- Stub axle that carries a free-running omni wheel beside a crawler's lever.
- Distances run outboard from the lever's inner face.
- Two sealed ball bearings, 8 x 16 x 5, at -7 to -2 mm and at 7 to 12 mm. Their inner rings are 10.6 mm outside; the housing of the outer one ends at 14 mm.
- Wheel hub, aluminium 6061-T6: 10 mm bore from 18 to 46 mm, with a recess 15 mm wide and 3 mm deep in its outboard end. The hub turns with the axle.
- Load: 131 N across the axle at the wheel's centre, 32 mm out, while the lever holds up one end of the machine.
- Wet soot and no maintenance between overhauls; 40 a year.

The wheel overhangs both bearings, so bending peaks at the outer one: 131 x (32 - 9.5) = 2950 N mm. On an 8 mm shaft that gives 2950 / 50.3 = 59 MPa, which 303 stainless takes easily while resisting the wet.

The axle is turned from bar, 50 mm long. The bearing length is 8.008 mm for a light press. It ends at a 10.4 mm shoulder, which touches the inner ring and keeps off the seal. At 14 mm, outside the housing, the shoulder grows to a 13 mm collar that stops the hub.

The hub's seat is 10.01 mm, a light press fit. It ends 0.3 mm below the recess floor, so a large washer, 12 mm outside, under an M4 screw clamps the hub and not the axle. An ordinary 9 mm washer would drop into the bore.

A tighter seat would do harm. 0.04 mm on 10 mm would press at about 155 MPa, which brings the aluminium to its yield, and take some 11 kN to push home. That is about 355 MPa on the 31 mm² round the M5 thread, where 303 yields at about 240 MPa. The 0.01 mm needs a quarter of that force, which puts about 90 MPa there; the M4 screw and the collar hold the hub.

An M5 thread in the other end takes a washer that keeps the axle in its bearings. The axle stands 0.3 mm past the inner ring there, so tightening that screw cannot load the balls.

The part in FreeCAD (millimetres):

```python
"""Omni axle."""

import FreeCAD as App
import Part
from FreeCAD import Vector

PITCH = {2.5: 0.45, 3: 0.5, 4: 0.7, 5: 0.8}
BEARINGS = {"688": (8, 16, 5, 10.6), "698": (8, 19, 6, 11.5), "6801": (12, 21, 5, 14.9), "6901": (12, 24, 6, 15.8)}  # bore, outside, width, inner ring
GRIP = 0.008
FLOAT = 0.3  # end play that takes up the tolerances of a stack
LEAD = 0.4  # lead-in chamfers
LEG_T = 5
OMNI_Z = 32
OMNI_HALF = 14
OMNI_BORE = 10
OMNI_RECESS = (15, 3)
HOUSING_FLOOR = 2
STUB_D, STUB_SHOULDER, STUB_COLLAR = 8, 10.4, 13


def turned(points):
    """A half section (r, z), revolved about z."""
    section = Part.makePolygon([Vector(r, 0, z) for r, z in [*points, points[0]]])
    return Part.Face(section).revolve(Vector(0, 0, 0), Vector(0, 0, 1), 360)


def tapped(d, thread):
    """Cutter for a blind tapped hole under z = 0: the thread, the core hole beyond it and the drill's point."""
    core, depth = (d - PITCH[d]) / 2, thread + 3 * PITCH[d]
    return turned([(0, 0), (d / 2, 0), (d / 2, -thread), (core, -thread), (core, -depth), (0, -depth - 0.6 * core)])


STUB_START, STUB_SCREW_Z = -HOUSING_FLOOR - BEARINGS["688"][2] - FLOAT, OMNI_Z + OMNI_HALF - OMNI_RECESS[1]


def stub_profile():
    r, seat, bearing, hub, end = (STUB_D + GRIP) / 2, (OMNI_BORE + 0.01) / 2, LEG_T + HOUSING_FLOOR + BEARINGS["688"][2], OMNI_Z - OMNI_HALF, STUB_SCREW_Z - FLOAT
    return [
        (r - LEAD, STUB_START), (r, STUB_START + LEAD), (r, bearing), (STUB_SHOULDER / 2, bearing), (STUB_SHOULDER / 2, bearing + 2), (STUB_COLLAR / 2, bearing + 2),
        (STUB_COLLAR / 2, hub), (seat, hub), (seat, end - 1), (seat - LEAD, end),
    ]


profile = stub_profile()
axle = turned([(0, STUB_START), *profile, (0, profile[-1][1])])
axle = axle.cut(tapped(5, 9).rotated(Vector(0, 0, 0), Vector(1, 0, 0), 180).translated(Vector(0, 0, STUB_START)))
axle = axle.cut(tapped(4, 8).translated(Vector(0, 0, profile[-1][1])))

result = axle
Part.show(result)
```
